We read the ankle angle of a powered prosthesis with a magnetic sensor beside the joint, and this part holds its board. Take the ankle axis and the frame's flank as datum.

The shaft's end, 12 mm across, is flush with the flank and turns. In its centre is a 6 mm magnet. The sensor chip sits on the inner side of a board 24 mm long and 22 high, right over the axis. The board reaches 14 mm above the axis and 8 mm below it, and its inner face must lie 2.8 mm from the flank. Two M2 screws go through the board into the frame, level with the axis and 9 mm to each side of it.

Only the board's weight and the screws' clamping load it. It must not disturb the magnet's field. Damp air is possible. 200 a year.

This is a spacer with a window. Nylon does not touch the magnet's field, and a sintered piece this small needs no tool at 200 a year.

It is 2.8 mm thick, which sets the sensor's distance directly. The outline is 24 x 16 mm: as long as the board, but lower, since nothing has to be carried above and below the screws.

The window is 12.5 mm square. It gives the chip its room and also clears the 12 mm shaft end, so the turning shaft never rubs on the nylon. The screw holes are 2.4 mm, easy for M2. Between each hole and the window 1.55 mm of wall remains, enough for a part that is only squeezed flat.

The model, in FreeCAD:

```python
"""Sensor mount."""

import FreeCAD as App
import Part
from FreeCAD import Vector

SENSOR_SCREW = 9
ANGLE_PCB = (24, 22)
SENSOR_GAP = 2.8


def rounded(length, width, radius):
    """A block SENSOR_GAP high, centred on the origin in X and Y, with rounded upright edges."""
    block = Part.makeBox(length, width, SENSOR_GAP, Vector(-length / 2, -width / 2, 0))
    upright = [e for e in block.Edges if e.BoundBox.ZLength > SENSOR_GAP / 2]
    return block.makeFillet(radius, upright)


def sensor_screws():
    return [(-SENSOR_SCREW, 0), (SENSOR_SCREW, 0)]


mount = rounded(ANGLE_PCB[0], 16, 2)
mount = mount.cut(rounded(12.5, 12.5, 2))
for x, y in sensor_screws():
    mount = mount.cut(Part.makeCylinder(1.2, SENSOR_GAP + 2, Vector(x, y, -1)))

result = mount
Part.show(result)
```
